When a child forces a toy dog's leg, this coupling must let go between its output gear and the leg's 5 mm hexagonal shaft: above the motor's 0.55 N m and below 0.75 N m. With the underside of the gear's web as zero, the web is 3 mm thick with an 8.4 mm bore, and below it the gear has a recess 20.4 mm wide and 2.1 mm deep, whose floor can be shaped to match. Above the web stand a spring, 8.4 mm inside and 14.9 mm long when free, which gives 49 N at 10.2 mm long, and a washer of 8 × 11 × 1 mm. The case offers an 8.2 mm bearing from −2.4 to −5.3 mm. It runs dry or lightly greased, 200,000 a year.

Slip torque comes first. Twelve dogs with 45° flanks, from 6.5 to 9.8 mm radius, have a mean radius of 8.15 mm. With a friction of 0.2 the gear starts to climb them at 49 × 0.00815 × 1.5 = 0.60 N m. They are 0.8 mm high and reach 0.7 mm into the web, so the gear lifts by 0.7 mm against the spring and drops back in. At the top of that lift the spring, with 49 / 4.7 = 10.4 N/mm, gives 56.3 N, so the dogs let go at 56.3 × 0.00815 × 1.5 = 0.69 N m, inside the window.

The piece is acetal, moulded in one shot: a 20 mm flange with the dogs, an 8 mm journal below for the case, and a stem above that carries gear, spring and washer. The stem tapers from 8.2 to 7.9 mm, which gives draft and lets the washer pass.

To hold 49 N without another part, I stake the stem's end hot into a 9.8 mm head over the washer, with its underside at 14.2 mm, where the spring has its 10.2 mm. The hexagon grips the shaft over 11.3 mm; above that the bore is a round 6 mm and clears the corners.

The part in CadQuery (millimetres):

```python
"""Clutch. The underside of the gear's web, the brief's zero, lies at z = -19 here."""

import math
import cadquery as cq

DRAFT = 0.6
OUTPUT_Z = (-14.2, -19, -21.1)
SHAFT_AF = 5
SHAFT_PLAY = 0.06
SHAFT_BORE = 6
JOURNAL_D = 8
CLUTCH_R, CLUTCH_DOGS, CLUTCH_HEAD = 10, (12, 6.5, 9.8, 2.6, 0.8), (9.8, -4.8, -4)


def narrowing(length):
    """What the draft takes off a radius over a length."""
    return length * math.tan(math.radians(DRAFT))


def shaft_seat(low, high, end):
    """The hexagon that keys a piece on the cross shaft, and the round bore that leads to it from its upper end."""
    key = (
        cq.Workplane("XY", origin=(0, 0, low))
        .transformed(rotate=(0, 0, 30))  # Flats toward x.
        .polygon(6, 2 * (SHAFT_AF + SHAFT_PLAY) / math.sqrt(3))
        .extrude(high - low)
    )
    r = SHAFT_BORE / 2
    bore = (
        cq.Workplane("XZ")
        .polyline([(0, high), (r, high), (r + narrowing(end - high), end), (0, end)])
        .close()
        .revolve(360, (0, 0), (0, 1))
    )
    return key.union(bore)


def dogs(sizes, foot):
    """A clutch's radial teeth, with flanks of 45 degrees."""
    count, inner, outer, wide, high = sizes
    half = wide / 2
    dog = (
        cq.Workplane("YZ", origin=(inner, 0, 0))
        .polyline([(-half, foot), (half, foot), (half - high, foot + high), (high - half, foot + high)])
        .close()
        .extrude(outer - inner)
    )
    return [dog.rotate((0, 0, 0), (0, 0, 1), 360 * k / count) for k in range(count)]


_, web, low = OUTPUT_Z
foot = web - 0.1
head_d, under, top = CLUTCH_HEAD
stem_r = (JOURNAL_D + 0.2) / 2

# The journal, the disc, the drafted stem and its staked head
part = (
    cq.Workplane("XZ")
    .polyline([
        (0, low - 3.3),
        (JOURNAL_D / 2, low - 3.3),
        (JOURNAL_D / 2, low),
        (CLUTCH_R, low),
        (CLUTCH_R, foot),
        (stem_r, foot),
        (stem_r - narrowing(under - foot), under),
        (head_d / 2, under),
        (head_d / 2, top),
        (0, top),
    ])
    .close()
    .revolve(360, (0, 0), (0, 1))
)
for dog in dogs(CLUTCH_DOGS, foot):
    part = part.union(dog)

result = part.cut(shaft_seat(low - 3.3, low + 8, 2))
```
